Design the output half of the carrier in a cycloidal reducer. Depths run from the arm's face.

- **Arm:** 20 M16 screws on 278 mm; 126 mm pilot, up to 20 deep; 10 mm clocking pin at 112 mm radius, opposite crank one.
- **Seal:** 313 mm track, depth 26 to 38. A guard of 306 mm bore surrounds the face.
- **Main bearing:** 260 mm bore, depth 39.5 to 67.5.
- **Cranks:** three 72 mm bearing cups at 78.75 mm radius, backs at 41.75.
- **Discs:** depth 68 to 118, orbiting 2.75 mm. Their 76 mm windows, at 85 mm radius midway between cranks, let you reach the rear half at 118.

The rear half returns 24 kN per window, sideways, at 12,250 Nm. The arm adds 9,000 N, 250 mm out. Oil must stay in, with a filling port on this side. 3,000 a year.

The rear half can only be reached through the disc windows, so three posts grow from the head in one forging of C45. At 68 mm they leave 1.25 mm clear while the discs orbit. Over 50 mm, held at both ends, 24 kN bends the full round section to about 19 MPa; the screw holes raise that.

Each post takes two M16 screws and a taper pin. The first 26 mm of each screw hole is plain, which gives the screw length to stretch. One pin hole is offset by 3 mm, so the halves fit only one way. Their seats are ground together, because the crank bores must line up.

The crank bores are blind, so none needs a seal at the arm. A 40 mm passage runs through the centre, with an 80 mm seat for a cap. The oil port opens into the first crank's bore.

The arm's threads are 30 mm deep, about what the 39.5 mm head allows. A 30° cone leads the seal onto its track.

The part in build123d (millimetres):

```python
"""Output carrier."""

import functools
import math
from build123d import *

CRANKS = 3
MODULE = 1.5
PINION_TEETH = 20
PLANET_TEETH = 85
CRANK_R = MODULE * (PINION_TEETH + PLANET_TEETH) / 2
MAIN_BORE = 260
MAIN_W = 28
MAIN_INNER_RIB = 282
TAPER_OD = 72
TAPER_W = 24.25
TRACK_D = 313
SEAL_W = 12
CAP_D, CAP_W = 80, 10  # sealing cap VK 80x10
TIGHT = 0.02  # interference of a bearing's seat: m5 on a shaft, M6 or N6 in a bore
DOWEL_TIGHT = 0.015  # of a taper pin that is driven home
LEAD = 1  # lead-in chamfer
SEAL_LEAD = 30  # degrees of the cones that a seal's lip goes over, DIN 3760
EDGE = 0.5  # broken edge
PITCH = {8: 1.25, 10: 1.5, 12: 1.75, 16: 2}  # ISO metric coarse
RUN_OUT = 2  # pitches of drilled hole under a thread
FACE = 130
ROOM_LOW, ROOM_W = 12, 50  # the discs' room between the carrier's halves
ROOM_HIGH = ROOM_LOW + ROOM_W
SET_BACK = 0.5  # of each main bearing from that room, more than its width tolerance of 0.35
LAND_HIGH = ROOM_HIGH + SET_BACK
HEAD_LOW = LAND_HIGH + MAIN_W
MOUTH_LOW = HEAD_LOW + 1
RING_LOW = MOUTH_LOW + SEAL_W + 0.5
FACE_D, RECESS_D, RECESS_DEEP, RECESS_R, FACE_EDGE = 305, 245, 6, 3, 1.5
OPENING_D, OPENING_DEEP = 126, 16  # H8, centres the arm, which stays clear of the recess and its fillet
TRACK_TOP = RING_LOW  # the seal runs on a step under the guard, 11 larger than the face's edge as DIN 3760 asks
CONE_TOP = TRACK_TOP + (TRACK_D - FACE_D) / 2 / math.tan(math.radians(SEAL_LEAD))
RECESS_FLOOR = FACE - RECESS_DEEP
OPENING_FLOOR = RECESS_FLOOR - OPENING_DEEP
OUTPUT_HOLES, OUTPUT_PCD, OUTPUT_M = 20, 278, 16
INNER_PCD, COVER_M, COVER_ANGLES, PULLER_M = 160, 8, (45, 135, 225, 315), 10
PLUG_R, PLUG_M, PLUG_PITCH = 102, 16, 1.5  # oil port for a DIN 906 plug
LOCATOR_R, LOCATOR_D = 112, 10  # H7, clocks the arm
OUTPUT_THREAD, INNER_THREAD, PLUG_THREAD, LOCATOR_DEEP = 30, 14, 13, 12  # depths
OILWAY_D = PULLER_M - PITCH[PULLER_M]
PASSAGE_D = 40  # through both halves, for oil and for a key on the bolt that holds the pinion to the motor's shaft
HEAD_RELIEF = 1.5  # clears the outer ring
POST_R, POST_D = 85, 68
CUP_SHOULDER_D, CUP_RELIEF = 62, 4
SCREW_M = 16
SCREW_HOLE_D = 17
SCREW_SPOTS = ((-6, -17), (-6, 17))  # outward and sideways from a post's axis
SCREW_FREE, SCREW_THREAD = 26, 62  # plain and tapped depth in a post: the screws reach past its root
DOWEL_D = 16
DOWEL_TAPER = 1 / 50
DOWEL_OUT = (18, 18, 15)  # from each post's axis; the odd one lets the halves go together only as they were ground
DOWEL_TIP, DOWEL_FLOOR = ROOM_LOW + 25, ROOM_LOW + 29
WASHER_T = 2
CUP_HIGH = ROOM_HIGH + WASHER_T + TAPER_W


def polar(r, angle):
    return r * math.cos(math.radians(angle)), r * math.sin(math.radians(angle))


def ring_of(d, count, start=0):
    return [polar(d / 2, start + 360 * k / count) for k in range(count)]


def on_posts(*spots):
    """Places given outward and sideways from the axis of each post."""
    return [polar(math.hypot(POST_R + out, side), 360 * (k + 0.5) / CRANKS + math.degrees(math.atan2(side, POST_R + out)))
            for k in range(CRANKS) for out, side in spots]


CRANK_AT = ring_of(2 * CRANK_R, CRANKS)
POST_AT = on_posts((0, 0))
SCREW_AT = on_posts(*SCREW_SPOTS)
DOWEL_AT = [on_posts((out, 0))[k] for k, out in enumerate(DOWEL_OUT)]
OUTPUT_AT = ring_of(OUTPUT_PCD, OUTPUT_HOLES)
COVER_AT = [polar(INNER_PCD / 2, a) for a in COVER_ANGLES]
PULLER_AT = ring_of(INNER_PCD, CRANKS)
PLUG_AT, LOCATOR_AT = [(PLUG_R, 0)], [(-LOCATOR_R, 0)]
UP = (Align.CENTER, Align.CENTER, Align.MIN)
DOWN = (Align.CENTER, Align.CENTER, Align.MAX)


def half_section(*corners):
    """Half of a round piece. A corner is (diameter, z), (diameter, z, chamfer) or (diameter, z, 0, radius)."""
    with BuildSketch(Plane.XZ, mode=Mode.PRIVATE) as sketch:
        Polygon(*[(c[0] / 2, c[1]) for c in corners], align=None)
        for d, z, *edge in corners:
            if edge:
                corner = sketch.vertices().sort_by_distance((d / 2, z, 0))[0]
                chamfer(corner, edge[0]) if edge[0] else fillet(corner, edge[1])
    return sketch.sketch


def at_height(z, spots):
    return [(x, y, z) for x, y in spots]


def blind_hole(d, depth, sink, tap_drill=None, drilled=None):
    """The room of a countersunk hole that ends in a drill's point; a thread stands at its major diameter."""
    core, bottom = tap_drill or d, drilled or depth
    step = [(d, -depth), (core, -depth)] if tap_drill else []
    with BuildPart(mode=Mode.PRIVATE) as hole:
        revolve(half_section((0, 0), (sink, 0), (d, (d - sink) / 2), *step, (core, -bottom),
                             (0, -bottom - core / 2 * math.tan(math.radians(20)))), Axis.Z)
    return hole.part


def tapped_hole(m, depth):
    return blind_hole(m, depth, m + 1, m - PITCH[m], depth + RUN_OUT * PITCH[m])


def taper_d(z):
    """The diameter of a taper pin's hole at that height."""
    return DOWEL_D - DOWEL_TIGHT + (DOWEL_TIP - z) * DOWEL_TAPER


def taper_hole(mouth):
    """The room of a taper pin, which runs through the end plate into a post; it is countersunk at the height mouth."""
    point = DOWEL_FLOOR + DOWEL_D / 2 * math.tan(math.radians(20))
    with BuildPart(mode=Mode.PRIVATE) as hole:
        revolve(half_section((0, mouth), (taper_d(mouth) + 2 * EDGE, mouth), (taper_d(mouth + EDGE), mouth + EDGE), (taper_d(DOWEL_FLOOR), DOWEL_FLOOR), (0, point)), Axis.Z)
    return hole.part


@functools.cache
def make_output_carrier():
    """Output face, upper bearing seats and the three posts; the first crank lies on +x.
    The arm's face is at z = 130, and the brief's depths run down from it.
    It and its end plate, the rear half, are a numbered pair: all their seats are ground in line while they are screwed and pinned together."""
    seat, cap_low = MAIN_BORE + TIGHT, OPENING_FLOOR - CAP_W
    with BuildPart() as carrier:
        revolve(half_section(
            (PASSAGE_D, ROOM_HIGH), (seat, ROOM_HIGH, LEAD), (seat, HEAD_LOW), (MAIN_INNER_RIB, HEAD_LOW), (MAIN_INNER_RIB, HEAD_LOW + HEAD_RELIEF),
            (TRACK_D, HEAD_LOW + HEAD_RELIEF), (TRACK_D, TRACK_TOP), (FACE_D, CONE_TOP), (FACE_D, FACE, FACE_EDGE),
            (RECESS_D, FACE, EDGE), (RECESS_D, RECESS_FLOOR, 0, RECESS_R), (OPENING_D, RECESS_FLOOR, EDGE), (OPENING_D, OPENING_FLOOR),
            (CAP_D, OPENING_FLOOR, LEAD), (CAP_D, cap_low), (PASSAGE_D, cap_low)), Axis.Z)
        with Locations(*at_height(ROOM_HIGH, POST_AT)):
            Cylinder(POST_D / 2, ROOM_W, align=DOWN)
        chamfer(carrier.edges().group_by(Axis.Z)[0], LEAD)
        with Locations(*at_height(ROOM_HIGH, CRANK_AT)):  # blind seats of the cups
            Cylinder((TAPER_OD - TIGHT) / 2, CUP_HIGH - ROOM_HIGH, align=UP, mode=Mode.SUBTRACT)
            Cylinder(CUP_SHOULDER_D / 2, CUP_HIGH + CUP_RELIEF - ROOM_HIGH, align=UP, mode=Mode.SUBTRACT)
            Cone(TAPER_OD / 2 + LEAD, TAPER_OD / 2 - LEAD, 2 * LEAD, align=UP, mode=Mode.SUBTRACT)
        with Locations(*at_height(ROOM_LOW, SCREW_AT)):
            add(tapped_hole(SCREW_M, SCREW_THREAD), rotation=(180, 0, 0), mode=Mode.SUBTRACT)
            Cylinder(SCREW_HOLE_D / 2, SCREW_FREE, align=UP, mode=Mode.SUBTRACT)
        with Locations(*DOWEL_AT):
            add(taper_hole(ROOM_LOW), mode=Mode.SUBTRACT)
        with Locations(*at_height(FACE, OUTPUT_AT)):
            add(tapped_hole(OUTPUT_M, OUTPUT_THREAD), mode=Mode.SUBTRACT)
        with Locations(*at_height(RECESS_FLOOR, COVER_AT)):
            add(tapped_hole(COVER_M, INNER_THREAD), mode=Mode.SUBTRACT)
        with Locations(*at_height(RECESS_FLOOR, PULLER_AT)):
            add(tapped_hole(PULLER_M, INNER_THREAD), mode=Mode.SUBTRACT)
        with Locations(*at_height(RECESS_FLOOR, LOCATOR_AT)):
            add(blind_hole(LOCATOR_D, LOCATOR_DEEP, LOCATOR_D + 1), mode=Mode.SUBTRACT)
        with Locations(*at_height(RECESS_FLOOR, PLUG_AT)):  # oil port into the first crank's bore
            add(blind_hole(PLUG_M, PLUG_THREAD, PLUG_M + 1, PLUG_M - PLUG_PITCH, PLUG_THREAD + RUN_OUT * PLUG_PITCH), mode=Mode.SUBTRACT)
            Hole(OILWAY_D / 2, RECESS_FLOOR - CUP_HIGH)
    return carrier.part


result = make_output_carrier()
```
